A robot's castors and drive wheels hang on three rocking arms, and each arm needs a bearing seat on its pivot. I want one part for all three.

Two arms are flat steel plates, 10 mm thick. Their outer face must stay flat apart from the bush's flange; inboard a fixed plate stands 31.8 mm away, and the bush's flange there needs 0.3 mm of play. The third arm is a steel box beam, 30 mm wide and 50 high with 4 mm walls, crossed by the pivot at mid-height.

Each pivot is a 25 mm pin in two dry bushes, one from each end: 28 mm outside, 15 mm long under a flange of 35 × 1.5 mm. The radial load reaches 4 kN on the beam. On the plate arms it is 3.4 kN with a tilting moment of about 55 N m. Movement is a few degrees each way. We build 900 arms a year.

The tilting moment asks for all the length there is. At 40 mm, the two 15 mm bushes have their centres 25 mm apart, so 55 N m becomes 2.2 kN on each. With half of the 3.4 kN added, a bush sees 3.9 kN on 25 × 15 mm, about 10 MPa.

The outside is 40 mm. That gives the 35 mm flanges a full face to run up against and leaves a 6 mm wall round the 28 mm bore. In the 50 mm beam it still leaves 5 mm above and below.

The same length suits both kinds of arm. In a plate the boss sits flush outside and stands 30 mm inboard. In the beam it passes through both walls and stands 5 mm proud each side, which leaves room for the welds.

It is turned from S355 tube, which welds readily to the arms, and bored for the bushes after welding. Both ends of the bore have a 0.5 mm lead-in.

The model, in build123d:

```python
"""Pivot boss."""

from build123d import *

STAND = (Align.CENTER, Align.CENTER, Align.MIN)
LEAD_IN = 0.5
BOSS_D, BOSS_LENGTH = 40, 40
ROCKER_BUSH = (25, 28, 16.5, 35)  # bore, outside, length, flange


def rims(builder, *diameters):
    """The round edges of those diameters."""
    return [edge for edge in builder.edges().filter_by(GeomType.CIRCLE) if any(abs(2 * edge.radius - d) < 0.001 for d in diameters)]


outside = BOSS_D
length = BOSS_LENGTH
bore = ROCKER_BUSH[1]

with BuildPart() as tube:
    Cylinder(outside / 2, length, align=STAND)
    Hole(bore / 2)
    chamfer(rims(tube, bore), LEAD_IN)

result = tube.part
```
